All air reaches a robot gripper through six push-in bulkhead unions, held in one place behind a beam. This part holds them.

- The beam is 40 mm slot profile with corners rounded to 3 mm, lying level, with a 10 mm slot along the middle of its back. M5 slot nuts can stand anywhere in it.
- The unions must pass under the beam, with their tubes running front to back.
- Two unions have M22 threads, two M14 and two M12. Their collars measure 24, 16 and 14 mm across flats, and their nuts 25, 17 and 15 mm.
- A spanner tightens each nut from behind.
- Each union takes a tube from behind and one from the front. Each is pushed in by hand, with up to 60 N.
- Quantity: 20 a year.

Six round holes and two screws call for a flat plate, laser-cut from 2 mm 5052-H32.

Two 5.5 mm holes, 150 mm apart, lie on the line of the beam's slot. The unions sit in a row 35 mm lower. The beam's edge is 20 mm below the slot's centre, and the corners of an M22 collar reach 13.9 mm up, so at least 1.1 mm stays free.

The holes are 0.3 mm over the thread: 22.3, 14.3 and 12.3 mm. Spacings of 31 and 23 mm leave at least 4.5 mm between the corners of neighbouring nuts. The plate comes out at 176 × 62 mm, with almost 6 mm of metal below the largest hole.

The flat of the beam's back ends 3 mm above its edge, so a 60 N push from behind acts 18 mm below the flat. If 40 mm of the plate's width carries it, the stress is 60 × 18 / (40 × 2²/6) = 40.5 MPa, well within this alloy.

A push from the front is harder on the plate: it draws the plate off the beam and bends it at the screws, 35 mm higher. At an end union, nearly all of it falls on one screw, 13 mm from the plate's end. With 20 mm of width on the screw's other side, less its 5.5 mm hole, 27.5 mm carries the push: 60 × 35 / (27.5 × 2²/6) = 115 MPa. This alloy yields at 160 MPa or more, so the plate holds.

The part in CadQuery (millimetres):

```python
"""Port plate."""

import cadquery as cq

CLEAR = {3: 3.4, 4: 4.5, 5: 5.5, 6: 6.6}
PORT_DROP = 35
PORT_PLATE = (176, 62, 2)
PORT_SCREWS = (-75, 75)
PORT_TUBES, PORTS = (12, 6, 4, 4, 12, 6), (-70, -39, -16, 7, 38, 69)
PORT_HOLE = {4: 12, 6: 14, 12: 22}

length, height, t = PORT_PLATE
plate = (
    cq.Workplane("XY")
    .center(0, height / 2 - PORT_DROP - 17)
    .rect(length, height)
    .extrude(t)
    .edges("|Z")
    .fillet(4)
    .faces(">Z")
    .workplane(origin=(0, 0, 0))
    .pushPoints([(x, 0) for x in PORT_SCREWS])
    .hole(CLEAR[5])
)
for x, d in zip(PORTS, PORT_TUBES):
    plate = (
        plate.faces(">Z")
        .workplane(origin=(0, 0, 0))
        .pushPoints([(x, -PORT_DROP)])
        .hole(PORT_HOLE[d] + 2 * 0.15)
    )

result = plate
```
